The moving bumper of a robotic mower has a hollow body that is to be finished at the top by a separate cover, 2,000 a year. The body's top is a flat, bowed ledge about 420 mm wide, with a 3 mm wall and four slots for 3.5 mm screws; from the middle of its front edge these lie 58 mm back at 62 mm to each side, and 84 mm back at 160 mm. The ledge falls 4° toward the front. Behind it the mower's hood lies parallel to it, 1 mm below the ledge's plane; its front edge lies 75 mm back in the middle, 91 mm back at 78 mm to each side and 112 mm back at 190 mm. It has a raised spine 114 mm wide that starts 106 mm back, and the bumper slides 8 mm toward it horizontally; the cover sees sun, hosing and a hand leaning on it with 50 N.

Sun and a visible surface point to ASA, and the curved shell with its bosses to injection moulding. Made apart from the body, it opens downward and leaves a simple two-part mould.

The walls are 2.5 mm. The top rises toward the rear 4° more steeply than the ledge, from about 16 mm above the seam at the front, and its edge is rounded by 4.5 mm so that branches slide off. A bead 2.5 mm wide and 3 mm high runs along the seam and stiffens the open edge.

Four bosses hang from the roof to the seam, over the slots. Screws enter them from below, so none shows or collects water. The bosses also carry a leaning hand straight into the body.

At rest the rear edge ends just ahead of the hood. Everything stays above the seam, so the edge slides over the hood when the bumper moves, and stops well short of the spine. The slope uses up 8 × sin 4° = 0.6 mm of the 1 mm gap. That leaves 0.4 mm at the end of the stroke, which a leaning hand may close.

The model, in build123d:

```python
"""Bumper cap. x is the mower's left, y its rear and z square to the ledge, which lies at z = 224.2 with the middle of its front edge at y = -480."""

import functools
import math
from build123d import *

PILOT = {2.9: 2.3, 3.5: 2.7, 4.2: 3.3}
BOSS = {2.9: 7, 3.5: 8, 4.2: 9}
BUMPER_SEAM_Z = 224.2
BUMPER_CAP_PLAN = [(54, -411, 25), (82, -391, 25), (214, -364, 6), (212, -453, 19), (0, -506, 740)][::-1]
BUMPER_CAP_WALL, BUMPER_BEAD, BUMPER_CAP_TOP = 2.5, 2.5, Pos(0, -475, 241) * Rot(4, 0, 0)
BUMPER_CAP_SCREWS = [(62, -422), (160, -396)]


def slope(degrees):
    return math.tan(math.radians(degrees))


def both(spots):
    """Each spot on the left and on the right."""
    return [(side * x, *rest) for x, *rest in spots for side in (1, -1)]


def rounded(corners, inset=0.0, least=1.0):
    """The face inside corners (x, y, radius) that run anticlockwise, moved in by inset; no round corner gets tighter than least."""
    ends = []
    for k, (x, y, *radius) in enumerate(corners):
        here = Vector(x, y)
        come, go = (here - Vector(*corners[k - 1][:2])).normalized(), (Vector(*corners[(k + 1) % len(corners)][:2]) - here).normalized()
        turn = math.atan2(come.cross(go).Z, come.dot(go))
        left, inward = math.copysign(1, turn), Vector(-come.Y - go.Y, come.X + go.X)
        here += inward * (inset / (1 + come.dot(go)))
        r = max(radius[0] - left * inset, least) if radius and radius[0] else 0
        reach = r * math.tan(abs(turn) / 2)
        ends.append((here - come * reach, here + inward.normalized() * (left * r * (1 / math.cos(turn / 2) - 1)), here + go * reach, r))
    edges = []
    for k, (start, middle, end, r) in enumerate(ends):
        edges += [Edge.make_three_point_arc(start, middle, end)] if r else []
        edges.append(Edge.make_line(end, ends[(k + 1) % len(ends)][0]))
    return Face(Wire(edges))


def whole(plan):
    return [*plan, *((-x, y, r) for x, y, r in reversed(plan) if x)]


def outline(plan, inset=0.0, least=1.0):
    return rounded(whole(plan), inset, least)


def lofted(levels, on=Plane.XY, low=0.0, high=0.0):
    """A solid through levels (face, height above the plane), with its lowest and highest edge rounded."""
    with BuildPart() as body:
        for face, height in levels:
            with BuildSketch(on.offset(height)):
                add(face)
        loft(ruled=True)
        for radius, end in ((low, 0), (high, -1)):
            if radius > 0:
                fillet(body.edges().group_by(Axis(on.origin, on.z_dir))[end], radius)
    return body.part


def tapered(plan, z0, z1, inset0=0.0, inset1=0.0, low=0.0, high=0.0, least=1.0, on=Plane.XY):
    return lofted([(outline(plan, inset0, least), z0), (outline(plan, inset1, least), z1)], on, low, high)


def peg(x, y, root, tip, d, draft=1.0):
    """An upright boss or core pin, d across at its tip and wider toward its root."""
    on = Plane((x, y, root), x_dir=(1, 0, 0), z_dir=(0, 0, math.copysign(1, tip - root)))
    length = abs(tip - root)
    return Solid.make_cone(d / 2 + length * slope(draft), d / 2, length, on) if draft else Solid.make_cylinder(d / 2, length, on)


def pin(x, y, z0, z1, d):
    return peg(x, y, z0, z1, d, 0)


def block(x0, x1, y0, y1, z0, z1):
    return Solid.make_box(abs(x1 - x0), abs(y1 - y0), abs(z1 - z0), Plane((min(x0, x1), min(y0, y1), min(z0, z1))))


def below(place):
    """All that lies under the XY plane of a place."""
    return place * block(-600, 600, -700, 700, -500, 0)


@functools.cache
def bumper_cap_form(depth):
    with BuildPart() as form:
        add(tapered(BUMPER_CAP_PLAN, BUMPER_SEAM_Z - bool(depth), 255, BUMPER_BEAD + depth, BUMPER_BEAD + depth + 1, least=5.5 - depth))
        add(below(BUMPER_CAP_TOP * Pos(0, 0, -depth)), mode=Mode.INTERSECT)
        fillet(form.faces().sort_by(Axis.Z)[-1].edges(), 4.5 - depth)
    return form.part


with BuildPart() as room:
    add(bumper_cap_form(BUMPER_CAP_WALL))
    add([peg(x, y, 255, BUMPER_SEAM_Z, BOSS[3.5]) for x, y in both(BUMPER_CAP_SCREWS)], mode=Mode.SUBTRACT)
with BuildPart() as cap:
    add(bumper_cap_form(0))
    add(tapered(BUMPER_CAP_PLAN, BUMPER_SEAM_Z, BUMPER_SEAM_Z + 3, 0, 0.1, high=1.8))  # the bead along the seam
    add(room.part, mode=Mode.SUBTRACT)
    add([pin(x, y, BUMPER_SEAM_Z, BUMPER_SEAM_Z + 17, PILOT[3.5]) for x, y in both(BUMPER_CAP_SCREWS)], mode=Mode.SUBTRACT)

result = cap.part
```
